Design the end beam of a raised track for a travelling bridge. Measure everything from the joint with the next beam, which is a hollow section 200 mm wide and 350 mm high outside. The two must line up on all faces.

Seats 300 mm long support the beam at 0, 1,225, 2,975 and 4,200 mm. The longest span works out at 1.75 m between seat centres. A rail runs along the middle of the top. The worst truck puts 26 kN on it.

A splice on the outer side face needs four M10 threads, at 50 and 130 mm from the joint and 50 mm above and below mid-height. A cross tie, 160 mm square, is welded to the inner side face, centred at 4,200 mm. Nothing may pass 4,350 mm. It stands indoors. Forty a year.

The next beam fixes the outside at 200 × 350 mm, which leaves wall, length and material to choose. I take cold-formed S355 hollow section, sawn square. A closed tube also resists twist when the load sits off its middle.

With a 10 mm wall, 26 kN in the middle of 1.75 m gives 11.4 kN m and about 12 MPa, so strength doesn't set the wall. The threads do: 10 mm gives the M10 splice screws one diameter of engagement, with no nuts inside a tube that nobody can reach into.

The length is 4,290 mm. The cross tie ends at 4,280 mm, so its whole width lands on the wall with 10 mm left for the weld. The four splice holes go through the outer wall only.

The model, in CadQuery:

```python
"""End runway. z runs along the beam from the joint, its height lies along y, and +x is its outer side."""

import cadquery as cq


def grid(xs, ys):
    return [(x, y) for x in xs for y in ys]


STATIONS = (0, 4200, 10200, 16200, 20400)
RUNWAY_W, RUNWAY_H, OVERHANG = 200, 350, 90
END_BAY = STATIONS[1] - STATIONS[0]
SPLICE_ALONG = (50, 130)
SPLICE_UP = (-50, 50)


def tube(w, h, wall, length):
    """A length of cold-formed hollow section along z."""
    outer = cq.Workplane("XY").rect(w, h).extrude(length).edges("|Z").fillet(2 * wall)
    inner = cq.Workplane("XY").rect(w - 2 * wall, h - 2 * wall).extrude(length).edges("|Z").fillet(wall)
    return outer.cut(inner)


splices = (
    cq.Workplane("YZ")
    .pushPoints(grid(SPLICE_UP, SPLICE_ALONG))
    .circle(10 / 2)
    .extrude(RUNWAY_W)
)

result = tube(RUNWAY_W, RUNWAY_H, 10, END_BAY + OVERHANG).cut(splices)
```
